- Beds a 9.5 kg battery pack, 280 x 164 mm, on a flat metal tray in a boat, and takes up play so that it doesn't rattle.
- Two rigid straps hold the pack down. With them tight, 4.5 mm is left between pack and tray.
- Datum: the middle of the pack's underside, x aft. Four screw heads, 10.5 mm across and 3.3 mm high, stand up from the tray at x -102 and 108, y ±44. The pack must not touch them.
- Some bilge water may reach it; the pack warms in use.
- 120 a year.

What matters here is the 4.5 mm gap: the pad has to be thicker than that and soft enough to be pressed into it. I use 6 mm closed-cell EPDM sponge, which the straps squeeze by a quarter. It then keeps pushing the pack up against them, and closed cells don't soak up bilge water.

The sheet is 272 x 160 mm, just inside the pack's edges, so that nothing sticks out to catch the pack as it is lowered. It spreads the pack's 93 N over about 0.043 m², some 2 kPa.

Four 15 mm holes clear the screw heads by more than 2 mm all round. The heads are 3.3 mm high, so the pack stays 1.2 mm above them.

Laser cutting needs no die for 120 a year.

CAD program (FreeCAD, mm):

```python
"""Battery pad, drawn unsqueezed. z = 0 is the tray's upper face, 4.5 mm below the brief's datum; x and y are the brief's."""

import FreeCAD as App
import Part
from FreeCAD import Vector

TRAY_FEET = [(x, y) for x in (545, 755) for y in (-44, 44)]
BATTERY_X = 647
BATTERY_SIZE = (280, 164, 160)
PAD_T = 6


def holes(places, d, z0, z1):
    return [Part.makeCylinder(d / 2, z1 - z0, Vector(x, y, z0)) for x, y in places]


def centred(long, wide, r, z0, z1):
    """A slab centred on the z axis, its upright edges rounded to r."""
    box = Part.makeBox(long, wide, z1 - z0, Vector(-long / 2, -wide / 2, z0))
    upright = [e for e in box.Edges if e.BoundBox.ZLength > (z1 - z0) / 2]
    return box.makeFillet(r, upright)


PAD_CUTOUTS = [(x - BATTERY_X, y) for x, y in TRAY_FEET]

pad = centred(BATTERY_SIZE[0] - 8, BATTERY_SIZE[1] - 4, 4, 0, PAD_T)
pad = pad.cut(holes(PAD_CUTOUTS, 15, 0, PAD_T))

result = pad
Part.show(result)
```
